- Foot plate in the rounded back of a robot's sheet metal tower. It holds the tower to the deck and lets the cables rise from below.
- Measured forward from the inside of the tower's back wall, on the centre line:
  - M6 screws from below: 27 mm forward at ±45 mm, and 90 mm forward at ±80 mm.
  - Cable grommet in the deck, 44 mm across its rim: 47 mm forward.
  - A channel on the deck: from 117 mm forward.
- Tower inside: 206 mm wide, rear corners of radius 83 mm. Its walls end 2 mm above the deck, over soft foam.
- Pull at one screw: up to 110 N, from a 100 N push at the tower's head.
- The inside is hard to reach when the screws are driven.
- Damp surroundings; 60 a year.

A flat plate does the whole job, so it is laser cut from 4 mm 5052 and welded round its edge to the tower. The outline follows the inside of the round back, which also holds the thin shell to its shape during welding. Its front edge is straight, 112 mm forward, 5 mm short of the channel.

Of the 4 mm, 2 bridge the gap under the walls and 2 overlap them for the weld. The plate itself stands on the deck, so the foam is squeezed by a fixed amount.

Four pressed-in M6 nuts take the screws from below. The outer ones lie 23 mm from the side weld: 110 × 23 / 80 = 32 MPa over 30 mm of width. A 52 mm hole leaves 4 mm all round the grommet's rim.

CAD program (CadQuery, mm):

```python
"""Rear flange. The inside of the tower's back wall lies at y = 102, forward is -y, and the deck is at z = 0."""

import cadquery as cq

CLINCH = {3: 4.2, 4: 5.4, 5: 6.4, 6: 8.7}  # holes for self-clinching nuts
THIN = 2
TOWER_R = 105
TOWER_BACK, BACK_R = 104, 85  # outside; the round back has a flat 40 wide in its middle
SOLE_T = 4
SOLE_Y = (-195, -10)
REAR_SOLE_BOLTS = [(-80, 12), (80, 12), (-45, 75), (45, 75)]
RISER_AT, RISER_HOLE = (0, 55), 40  # cable way through the deck


def tower_plate(inset, front_y, thickness):
    """Flat in front and round behind."""
    return (
        cq.Workplane("XY", origin=(0, front_y, 0))
        .box(
            2 * (TOWER_R - inset),
            TOWER_BACK - inset - front_y,
            thickness,
            centered=(True, False, False),
        )
        .edges("|Z")
        .edges(">Y")
        .fillet(BACK_R - inset)
    )


flange = (
    tower_plate(THIN, SOLE_Y[1], SOLE_T)
    .faces(">Z")
    .workplane(origin=(0, 0, 0))
    .pushPoints(REAR_SOLE_BOLTS)
    .hole(CLINCH[6])
    .pushPoints([RISER_AT])
    .hole(RISER_HOLE + 12)
)

result = flange
```
